- Last gear of a cart's reducer; it drives the axle shaft that it sits on.
- Datum: the gear case's mid-plane, z along the shaft.
- Shaft seat: 75.07 mm, with a shoulder at z = 5 to locate against. A key 20 mm wide and 40 mm long, centred at z = −18, stands 4.5 mm proud.
- Mating pinion: 17 teeth, module 3, pressure angle 20°, teeth from z = −42 to 7, centre distance 126 mm. The ratio must be 3.94.
- Room: case wall at z = −44 and at 110 mm radius. Another gear turns beyond z = 10.
- Torque: 980 N m rated, 1,960 N m at starts, both directions, 18 rpm.
- Oil bath.
- 60 a year.

Ratio and centre distance give 67 teeth of module 3, 207 mm over the tips. At a start the teeth carry 1,960 / 0.1005 = 19.5 kN. That calls for 16MnCr5, hobbed and case hardened, with the bore ground afterwards.

The face is 45 mm wide, from z = −40 to 5, so the pinion overlaps it by 2 mm at each side and no step wears in.

The key alone would be too short: only 20 mm of it is straight, and the peak would press it with about 580 MPa. The press fit carries the torque instead. A bore of 75.00 mm leaves 0.07 mm of interference, about 82 MPa, which holds some 3.4 kN m at 0.12 friction, less chamfers and keyway. The key is a safeguard. A solid disc without a hub keeps that pressure up along the whole seat and needs no further turning.

The part in build123d (millimetres):

```python
"""Output wheel."""

from math import acos, cos, degrees, pi, radians, sin, tan
from build123d import *

LEAD_IN = 1
WHEEL_W = 100
STAGES = [(3, 67, 17, (-40, 5), (-42, 7)), (2, 79, 18, (10, 40), (8, 42)), (1.5, 85, 18, (-22, -2), (-24, 0))]
PRESSURE_ANGLE, BACKLASH, ROOT_FILLET = 20, 0.12, (0.3, 0.4)  # the fillets of wheels and pinions in modules
GEAR_SEATS, GEAR_HUBS = (75, 43, 30), (0, 62, 46)
GEAR_KEYS = [(20, 12, 40, 7.5, 4.9), (12, 8, 28, 5, 3.3), (8, 7, 25, 4, 3.3)]
UP = (Align.CENTER, Align.CENTER, Align.MIN)


def polar(r, angle, x=0):
    return x + r * cos(radians(angle)), r * sin(radians(angle))


def outline(*corners, plane=Plane.XY):
    """A sketch through corners (x, y), or (x, y, radius) where the corner is rounded."""
    with BuildSketch(plane) as sketch:
        Polygon(*[c[:2] for c in corners], align=None)
        for x, y, radius in (c for c in corners if len(c) == 3):
            fillet(sketch.vertices().sort_by_distance((x, y, 0))[0], radius)
    return sketch.sketch


def half_section(*corners):
    """The sketch of a turned piece, from corners (diameter, z) or (diameter, z, radius)."""
    return outline(*[(d / 2, *rest) for d, *rest in corners], plane=Plane.XZ)


def hub_keyway(d, key):
    Box(d / 2 + key[4], key[0], 4 * WHEEL_W, align=(Align.MIN, Align.CENTER, Align.CENTER), mode=Mode.SUBTRACT)


def gear_outline(module, teeth):
    """Involute teeth, the first centred on +x."""
    pitch = module * teeth / 2
    base, tip, root = pitch * cos(radians(PRESSURE_ANGLE)), pitch + module, pitch - 1.25 * module
    involute = lambda r: tan(acos(base / r)) - acos(base / r)
    half = lambda r: degrees((pi * module / 2 - BACKLASH) / (2 * pitch) + involute(pitch) - involute(max(r, base)))
    neck = root + ROOT_FILLET[teeth in [stage[2] for stage in STAGES]] * module
    start, foot = max(base, neck), half(neck) + degrees((neck - root) / root)
    radii = [start + (tip - start) * t for t in (0, 0.08, 0.25, 0.5, 0.75, 1)]
    with BuildLine() as tooth:
        for side in (-1, 1):
            flank = Spline(*[polar(r, side * half(r)) for r in radii])
            if neck < base:
                flank = Line(polar(neck, side * half(base)), polar(base, side * half(base)))
            TangentArc(flank @ 0, polar(root, side * foot), tangent=-(flank % 0))
        ThreePointArc(*[polar(tip, side * half(tip)) for side in (-1, 0, 1)])
        ThreePointArc(polar(root, foot), polar(root, 180 / teeth), polar(root, 360 / teeth - foot))
    with BuildSketch() as sketch:
        make_face([edge.rotate(Axis.Z, k * 360 / teeth) for k in range(teeth) for edge in tooth.edges()])
    return sketch.sketch


def teeth(module, count, faces):
    extrude(Pos(0, 0, faces[0]) * gear_outline(module, count), amount=faces[1] - faces[0], dir=(0, 0, 1))


def gear_span(stage):
    """A wheel's hub reaches to the side of the pinion that shares its shaft."""
    low, high = STAGES[stage][3]
    return [(low, high), (STAGES[0][4][1], high), (low, STAGES[1][4][0])][stage]


stage = 0

module, count, _, faces, _ = STAGES[stage]
(low, high), bore, e = gear_span(stage), GEAR_SEATS[stage], LEAD_IN
with BuildPart() as wheel:
    teeth(module, count, faces)
    if GEAR_HUBS[stage]:
        with Locations((0, 0, low)):
            Cylinder(GEAR_HUBS[stage] / 2, high - low, align=UP)
    revolve(half_section((0, low), (bore + 2 * e, low), (bore, low + e), (bore, high - e), (bore + 2 * e, high), (0, high)), mode=Mode.SUBTRACT)
    hub_keyway(bore, GEAR_KEYS[stage])

result = wheel.part
```
